This part hangs a floor scrubber's drive wheel under its steering pivot and turns with it, 90 degrees each way; 400 a year, in splash water. Taking the steering axis as z, with the floor at z = 0, the pivot ends in a 99 mm flange whose underside is at z = 266, with a 40 mm spigot 6 mm deep and four 9 mm holes on an 82 mm circle, while the wheel, 250 x 110 mm, is centred on the axis, and its drive offers a mounting face at x = 62 with a 112 mm body passing outward and six M8 threads on a 140 mm circle about the axle. It carries 2,500 N upward from the floor together with 1,250 N sideways, and must stay below z = 269 outside the flange, where a chain guard begins.

The drive mounts from one side only, so a single bent plate does it: one limb under the pivot's flange, one down to the drive.

The limb's neck decides the plate. The wheel's load acts 67 mm from its middle, 168 N m, and the side force 236 mm below the bend adds 295. On a section 110 x 10 mm that is 463,000 / 1,833 = 252 MPa. S235 would yield, so I use S355, 10 mm thick.

The bend has an inner radius of 20 mm, twice the thickness. The top limb clears the tyre by 6 mm and the side limb by 7. Below the neck the plate widens to a disc of 172 mm, which leaves 16 mm outside the drive's screw centres, with a 112.4 mm hole for its body.

A 40.3 mm hole centres the pivot's spigot. The four flange screws thread straight into the plate, since the tyre leaves no room for nuts.

The model, in FreeCAD:

```python
"""Drive fork."""

import FreeCAD as App
import Part
from FreeCAD import Vector
from math import cos, radians, sin

LEFT = Vector(1, 0, 0)
REAR = Vector(0, 1, 0)
UP = Vector(0, 0, 1)
CLEAR = {3: 3.4, 4: 4.5, 5: 5.5, 6: 6.6, 8: 9, 10: 11, 12: 13.5}
DRIVE_R = 125
FORK, FORK_X, FORK_Z = 10, 62, 256
FLANGE_Z = FORK_Z + FORK
SPROCKET_Z, SPROCKET = FLANGE_Z + 12, 6


def mirrored(half):
    """A whole outline from its +u half."""
    return [*half, *[(-u, v) for u, v in reversed(half) if u]]


def bent(x0, x1, z0, z1, t, r, y):
    """The section of a sheet t thick, bent down at its outer corner (x1, z1) with an inner radius r."""
    cx, cz = x1 - t - r, z1 - t - r

    def at(x, z):
        return Vector(x, y, z)

    def on_bend(radius):
        return at(cx + radius * cos(radians(45)), cz + radius * sin(radians(45)))

    edges = [
        Part.LineSegment(at(x0, z1), at(cx, z1)),
        Part.Arc(at(cx, z1), on_bend(r + t), at(x1, cz)),
        Part.LineSegment(at(x1, cz), at(x1, z0)),
        Part.LineSegment(at(x1, z0), at(x1 - t, z0)),
        Part.LineSegment(at(x1 - t, z0), at(x1 - t, cz)),
        Part.Arc(at(x1 - t, cz), on_bend(r), at(cx, z1 - t)),
        Part.LineSegment(at(cx, z1 - t), at(x0, z1 - t)),
        Part.LineSegment(at(x0, z1 - t), at(x0, z1)),
    ]
    return Part.Face(Part.Wire([e.toShape() for e in edges]))


def spread(frame, points, z=0):
    return [frame * App.Placement(Vector(u, v, z), App.Rotation()) for u, v in points]


def circle(r, count, start=0):
    return [(r * cos(radians(start + k * 360 / count)), r * sin(radians(start + k * 360 / count))) for k in range(count)]


def bore(d, places, depth):
    """Holes that go down the -z of each place."""
    return [Part.makeCylinder(d / 2, depth, Vector(0, 0, -depth)).transformed(p.toMatrix()) for p in places]


HERE = App.Placement()
DRIVE = App.Placement(Vector(0, 0, DRIVE_R), App.Rotation(REAR, UP, LEFT, "ZXY"))
SPROCKET_SCREWS = spread(HERE, circle(41, 4, 45), SPROCKET_Z + SPROCKET)
DRIVE_SCREWS = spread(DRIVE, circle(70, 6), FORK_X + FORK)

fork = bent(-52, FORK_X + FORK, 20, FLANGE_Z, FORK, 2 * FORK, -100).extrude(Vector(0, 200, 0))

points = [Vector(-100, y, z) for y, z in mirrored([(55, FLANGE_Z + 1), (55, 222), (78, DRIVE_R + 36)])]
outline = Part.Face(Part.makePolygon([*points, points[0]])).extrude(Vector(200, 0, 0))
outline = outline.fuse(Part.makeCylinder(86, 200, Vector(-100, 0, DRIVE_R), LEFT))
fork = fork.common(outline)

fork = fork.cut([
    *bore(112.4, spread(DRIVE, [(0, 0)], FORK_X + FORK), FORK),
    *bore(CLEAR[8], DRIVE_SCREWS, FORK),
    *bore(40.3, spread(HERE, [(0, 0)], FLANGE_Z), FORK),
    *bore(8, SPROCKET_SCREWS, 30),
])

result = fork.removeSplitter()
Part.show(result)
```
